We want the spindle's bearings in one housing that can be built on the bench and bolted in whole. Datum is the headstock wall's front face; plus is toward the work.

The housing passes through a 170 mm bore that runs from -18 to +19 and bolts against the face at +19, where six M10 threads lie on a 195 mm circle. It takes two 30216 taper roller bearings, 140 mm outside, back to back. Their cups are 22 mm wide and the bearings 28.25 mm overall, with the cup backs at +30 and -70. A cap closes each end with a 4 mm spigot, bored 126 mm, and six M6 screws on a 155 mm circle, reaching 9 mm in.

The chuck carries 2,500 N at +190 and turns at 5 rpm. A current-return ring, 190 mm inside and 250 outside, turns from +81 on. Twelve a year.

Two bearings on one spindle need seats on one line. A single sleeve gives that: turned from C45 tube, with both seats ground in one holding to P7, 139.932 to 139.972 mm, a press fit for the cups. The model's 139.975 mm is 0.003 mm over that, so the workshop drawing must give the P7 limits.

Between the seats a 128 mm bore leaves shoulders 6 mm high at +30 and -70 for the cup backs. The ends are at +60 and -100. Each bearing reaches 28.25 mm from its shoulder, so it stays about 2 mm inside. The cap's spigot passes round the cone and ends 4 mm short of the cup.

The outside is 169.85 mm through the wall, which slides in with 0.15 mm of play. A 220 × 15 flange bears on the face at +19 and takes the six M10 screws.

The wall round each seat is 15 mm thick. The cap screws' circle runs down its middle and leaves 4.5 mm of steel on either side of an M6 thread.

The model, in build123d:

```python
"""Spindle sleeve."""

import math
from dataclasses import dataclass, replace
from build123d import *

Z = Vector(0, 0, 1)
ADD, CUT = Mode.ADD, Mode.SUBTRACT
PITCH = {3: 0.5, 4: 0.7, 5: 0.8, 6: 1, 8: 1.25, 10: 1.5, 12: 1.75, 16: 2, 20: 2.5}  # ISO metric coarse
CLEARANCE = {3: 3.4, 4: 4.5, 5: 5.5, 6: 6.6, 8: 9, 10: 11, 12: 13.5, 16: 17.5, 20: 22}
COUNTERBORE = {3: 6.5, 4: 8, 5: 9.5, 6: 11, 8: 15, 10: 18, 12: 20}


def facing(origin, way, along=None):
    """A place whose z looks that way."""
    return Plane(origin, x_dir=along, z_dir=way).location


def point(place, *p):
    return (place * Pos(*p)).position


def direction(place, way):
    return point(place, way) - place.position


def polar(radius, degrees):
    return (radius * math.cos(math.radians(degrees)), radius * math.sin(math.radians(degrees)))


def bolt_circle(diameter, count, z, start=0):
    return [Vector(*polar(diameter / 2, start + 360 * k / count), z) for k in range(count)]


@dataclass(frozen=True)
class Bolts:
    """Like screws: thread, length, the thickness that they clamp, the way their heads look, where the heads bear, and how deep they are sunk."""
    d: int
    length: int
    grip: float
    way: Vector
    seats: list
    sunk: float = 0
    kind: str = "Cap"

    def at(self, *places):
        return replace(self, way=direction(places[0], self.way), seats=[point(p, s) for p in places for s in self.seats])

    def within(self, place):
        return self.at(place.inverse())

    def frames(self, down=0):
        return [facing(s - self.way * down, self.way) for s in self.seats]


SLIDE_T = 19
TAPER_OD = 140
CUP_BACKS, SEAT_FIT = (30, -70), 0.025  # the seats are drawn so much under the cups' 140; they are ground to P7, at least 0.028 under
SLEEVE_D, SLEEVE_ENDS, SLEEVE_FLANGE_D, SLEEVE_FLANGE_T = 170, (-100, 60), 220, 15
PILOT_PLAY = 0.15  # off the sleeve's turned pilot, in its milled bore
CAP_T = 18
SLEEVE_BOLTS = Bolts(10, 30, SLEEVE_FLANGE_T, Z, bolt_circle(195, 6, SLIDE_T + SLEEVE_FLANGE_T, 30))
CAP_BOLTS = Bolts(6, 20, 11, Z, bolt_circle(155, 6, 11), sunk=CAP_T - 11)
CAPS = [Pos(0, 0, SLEEVE_ENDS[1]), Pos(0, 0, SLEEVE_ENDS[0]) * Rot(180, 0, 0)]
UP, DOWN = (Align.CENTER, Align.CENTER, Align.MIN), (Align.CENTER, Align.CENTER, Align.MAX)


def rod(d, length, *starts, way=Z, mode=ADD):
    with Locations(*[facing(s, way) for s in starts or [(0, 0, 0)]]):
        Cylinder(d / 2, length, align=UP, mode=mode)


def bore(d, length, *starts, way=Z):
    rod(d, length, *starts, way=way, mode=CUT)


def clearance_holes(*sets):
    for b in sets:
        bore(CLEARANCE[b.d], b.grip, *b.seats, way=-b.way)
        if b.sunk:
            bore(COUNTERBORE[b.d], b.sunk, *b.seats, way=b.way)


def thread_depth(b):
    return math.ceil(b.length - b.grip + 1.5 * PITCH[b.d])


def drilled_holes(d, depth, *frames):
    """Blind, against each frame's z, with the drill's point."""
    with Locations(*frames):
        Cylinder(d / 2, depth, align=DOWN, mode=CUT)
        with Locations((0, 0, -depth)):
            Cone(0, d / 2, 0.3 * d, align=DOWN, mode=CUT)


def tapped_holes(*sets, through=0):
    """Threads for these screws: through a wall of that thickness, or blind, with the tap drill two pitches deeper."""
    for b in sets:
        depth = through or thread_depth(b)
        with Locations(*b.frames(b.grip)):
            Cylinder(b.d / 2, depth, align=DOWN, mode=CUT)
        if not through:
            drilled_holes(b.d - PITCH[b.d], 2 * PITCH[b.d], *b.frames(b.grip + depth))


def outline(plane, points, radius=0, corners=None):
    with BuildSketch(plane) as sketch:
        Polygon(*anticlockwise(points), align=None)
        if radius:
            fillet([v for v in sketch.vertices() if corners is None or any(math.dist((v.X, v.Y), points[k]) < 0.01 for k in corners)], radius)
    return sketch.sketch


def anticlockwise(points):
    area = sum(a[0] * b[1] - b[0] * a[1] for a, b in zip(points, [*points[1:], points[0]]))
    return points if area > 0 else points[::-1]


def turned(*corners):
    """The half section of a round piece from its corners (diameter, z); a third figure chamfers that corner."""
    points, flat = [], [Vector(c[0] / 2, c[1]) for c in corners]
    for k, c in enumerate(corners):
        near = (flat[k - 1], flat[(k + 1) % len(flat)])
        points += [flat[k] + (n - flat[k]).normalized() * c[2] for n in near] if len(c) > 2 else [flat[k]]
    return outline(Plane.XZ, [(p.X, p.Y) for p in points])


(z0, z1), d, flange, seat = SLEEVE_ENDS, SLEEVE_D - PILOT_PLAY, SLIDE_T + SLEEVE_FLANGE_T, TAPER_OD - SEAT_FIT
with BuildPart() as sleeve:
    revolve(turned((seat, z0, 1), (d, z0, 1), (d, SLIDE_T), (SLEEVE_FLANGE_D, SLIDE_T, 1), (SLEEVE_FLANGE_D, flange, 1), (SLEEVE_D, flange), (SLEEVE_D, z1, 1), (seat, z1, 1),
                   (seat, CUP_BACKS[0]), (TAPER_OD - 12, CUP_BACKS[0]), (TAPER_OD - 12, CUP_BACKS[1]), (seat, CUP_BACKS[1])), Axis.Z)
    clearance_holes(SLEEVE_BOLTS)
    tapped_holes(CAP_BOLTS.at(CAPS[0]), CAP_BOLTS.at(CAPS[1]))

result = sleeve.part
```
